Four detachable drone arms meet near the middle of the frame, clamped between two flat floors. Design the piece between them that stops an arm from swinging when its motor is hit with 100 N, forward or aft. The motor is about 90 mm from the arm's inner screw.

Take the frame's centre as datum. The inner screws are at (±14, ±29). Each arm's centre line passes through its inner screw, 26° from the x axis, leaning toward the nearer end of the frame. An outer screw holds the arm too, 13.7 mm farther out on that line. Both are M3 and act as dowels, in fitted holes reamed to 3.05 mm in the floors and the root. The roots are 14 mm wide and 6 mm thick. They end square, 11.5 mm behind the inner screw, with corners of 2 mm radius. They must push in and draw out along their centre lines, by hand.

Board screws rise past this piece from below: heads of 3.8 mm at (±10, ±10) and of 5.7 mm at (±15.25, ±15.25).

Quantity: 500 a year. We rout sheet with a 2.5 mm cutter, but neither carbon nor glass fibre.

An arm can be knocked either way, so each root needs a face on both flanks. I give it a fork: an ear on the flank toward the frame's waist and a hook on the other, both 4.5 mm deep, with 0.03 mm of play to each face for a push fit.

The brace is routed from 6 mm phenolic laminate, the thickness of the roots, so the floors clamp both alike.

Two rails, 14.6 mm over both and 3.1 mm wide at the middle, join the ends and pass the smaller screw heads by 0.8 mm. The ears are 4 mm wide and clear the larger heads by 0.4 mm. The seat corners at the ears have a radius of 1.5 mm: the cutter fits, and the root's rounder corner stands clear.

The hooks sit on a neck between two root ends, which leave it only 2.5 mm. There the corner follows the root's 2 mm radius, to keep all the width there is. This neck is the weak spot and needs a knock test.

CAD program (CadQuery, mm):

```python
"""Brace. Each root is pushed into a fork between an ear and a hook, so the brace takes a knock from either side. The hooks stand on a neck between two root ends."""

import math
import cadquery as cq

ARM_T = 6
EDGE_CHAMFER = 0.4
STANDOFF_X = 14
MIDDLE_Y = 29
ROOT_ANGLE = 26  # of the screw line, from the cross axis
ROOT_W = 14
ROOT_END = 11.5  # behind the inner screw; the root is symmetric about the screw line, so it seats either way up
ROOT_R = 2
SEAT_PLAY = 0.03  # to the end and to each flank of a root: a push fit. With the fitted holes it leaves a motor 0.6 of play under the clamp
BRACE_W = 14.6
SEAT_R = 1.5  # tighter than the root's corner, which therefore stands clear
SEAT_DEPTH = 4.5
EAR_W, EAR_R = 4, 1  # bears on the flank toward the waist, when a motor is knocked away from it
HOOK_W, HOOK_R = 1.5, 0.8  # bears on the other flank, when a motor is knocked toward the waist
EAR_BLEND = 2
BRACE_EYE = [(2.3, 20.5, 2), (4.2, 6, 60)]  # a quarter of the long opening


def turned(corners, angle, at=(0, 0)):
    """Points or corners, turned about the origin and moved to at."""
    c, s = math.cos(math.radians(angle)), math.sin(math.radians(angle))
    return [(at[0] + x * c - y * s, at[1] + x * s + y * c, *rest) for x, y, *rest in corners]


def both_sides(corners):
    """Corners on the right, followed by their mirror images on the left."""
    return [*corners, *((-x, y, *rest) for x, y, *rest in reversed(corners) if x)]


def both_ends(corners):
    """Corners ahead of the x axis, followed by their mirror images behind it."""
    return [*corners, *((x, -y, *rest) for x, y, *rest in reversed(corners) if y)]


def rounded(corners):
    """The outline through a ring of rounded corners, ready to extrude."""
    points = [cq.Vector(x, y) for x, y, _ in corners]
    outline = cq.Workplane("XY")
    for i, (_, _, radius) in enumerate(corners):
        point = points[i]
        back = (points[i - 1] - point).normalized()
        ahead = (points[(i + 1) % len(points)] - point).normalized()
        half = back.getAngle(ahead) / 2
        setback = radius / math.tan(half)
        start, stop = point + back * setback, point + ahead * setback
        middle = point + (back + ahead).normalized() * (radius / math.sin(half) - radius)
        outline = outline.lineTo(start.x, start.y) if i else outline.moveTo(start.x, start.y)
        outline = outline.threePointArc((middle.x, middle.y), (stop.x, stop.y))
    return outline.close()


INNER_SCREW_AT = (STANDOFF_X, MIDDLE_Y)

end, flank = -ROOT_END - SEAT_PLAY, ROOT_W / 2 + SEAT_PLAY
mouth = end + SEAT_DEPTH
hook = [(mouth, flank + HOOK_W, HOOK_R), (mouth, flank, HOOK_R), (end, flank, ROOT_R)]
ear = [(end, -flank, SEAT_R), (mouth, -flank, EAR_R), (mouth, -flank - EAR_W, EAR_R)]
seat = turned(hook + ear, ROOT_ANGLE, INNER_SCREW_AT)
ear_x, ear_y, _ = seat[-1]
blend = (BRACE_W / 2, ear_y - (ear_x - BRACE_W / 2) * math.tan(math.radians(ROOT_ANGLE)), EAR_BLEND)

eye = rounded(both_sides(both_ends(BRACE_EYE))).extrude(ARM_T)
brace = (
    rounded(both_sides(both_ends([*seat, blend])))
    .extrude(ARM_T)
    .cut(eye)
    .faces("|Z")
    .edges()
    .chamfer(EDGE_CHAMFER)
)

result = brace
```
